The rotor core of a six-pole servo motor is a 70 mm stack of 140 sheets, pressed on a 24.08 mm shaft seat over a straight key, 6 mm wide, whose top lies at radius 13.54. It carries four rows of six arc magnets, each 50 degrees wide with a 42.1 mm inner diameter, glued on and banded. Each row must stand 5 degrees further round than the last to cancel cogging against 18 stator slots, and the core passes on a peak of 12 N m up to 2,900 rpm and 4 N m up to 3,300 rpm, so it should be near balance. One motor uses 140, which makes 280,000 sheets a year.

At 280,000 a year one die should serve all four rows, so every sheet has four keyways. Thirty-five sheets go on by each, and each row comes out 5 degrees further round on a straight key.

The keyways lie near ribs 0, 1, 2 and 5 of the six, a spread that leaves little static unbalance; the balance plates take up the rest. They reach radius 13.7 and clear the key's top.

The rim is 42 mm across, with six ribs 3.5 mm wide and 0.8 high. The gap between two magnets is about 3.7 mm at their inner face, so the ribs place them for gluing without a fixture.

A compound die strikes bore, keyways and rim together, which keeps them concentric. The bore of 24.04 mm is 0.04 tight on the shaft. Six 4 mm holes lie under the magnets. The material is M400-50A, 0.5 mm thick.

CAD program (FreeCAD, mm):

```python
"""Rotor lamination."""

import FreeCAD as App
import Part
from FreeCAD import Vector

SHEET_T = 0.5
CORE_D, CORE_HOLE_D, CORE_HOLE_PCD = 42, 4, 32
CORE_KEY_W = 6
CORE_KEY_H = 4
CORE_KEYWAY_R = 13.7
CORE_KEYWAY_RIBS = (0, 1, 2, 5)
SPACER_RIB_W, SPACER_RIB_H = 3.5, 0.8  # six ribs on the core's rim locate the magnets
POLES = 6
MAGNET_ROWS = 4
MAGNET_SKEW = 5
PLATE_BORE = 24
CORE_PRESS = 0.04
PLATE_PRESS = 0.08
SLIP = 0.04
CORE_SEAT_D = PLATE_BORE + PLATE_PRESS
CORE_BORE = CORE_SEAT_D - CORE_PRESS
ROW_TURNS = [(row - (MAGNET_ROWS - 1) / 2) * MAGNET_SKEW for row in range(MAGNET_ROWS)]
CORE_KEYWAYS = [360 * rib / POLES - turn for rib, turn in zip(CORE_KEYWAY_RIBS, ROW_TURNS)]  # each row's sheets go on by their own keyway, which skews the ribs

ORIGIN = Vector(0, 0, 0)
Z = Vector(0, 0, 1)


def rounded_block(x_max, length, width):
    block = Part.makeBox(length, width, SHEET_T, Vector(x_max - length, -width / 2, 0))
    return block.makeFillet(0.3, [e for e in block.Edges if e.BoundBox.ZLength > SHEET_T / 2])


rib = rounded_block(CORE_D / 2 + SPACER_RIB_H, 2 * SPACER_RIB_H, SPACER_RIB_W)
keyway = rounded_block(CORE_KEYWAY_R, CORE_KEY_H, CORE_KEY_W + SLIP)
hole = Part.makeCylinder(CORE_HOLE_D / 2, SHEET_T, Vector(CORE_HOLE_PCD / 2, 0, 0))

sheet = Part.makeCylinder(CORE_D / 2, SHEET_T)
sheet = sheet.multiFuse([rib.rotated(ORIGIN, Z, 360 * i / POLES) for i in range(POLES)]).removeSplitter()
sheet = sheet.cut(Part.makeCylinder(CORE_BORE / 2, SHEET_T))
for angle in CORE_KEYWAYS:
    sheet = sheet.cut(keyway.rotated(ORIGIN, Z, angle))
for i in range(POLES):
    sheet = sheet.cut(hole.rotated(ORIGIN, Z, (360 * i + 180) / POLES))

result = sheet.removeSplitter()
Part.show(result)
```
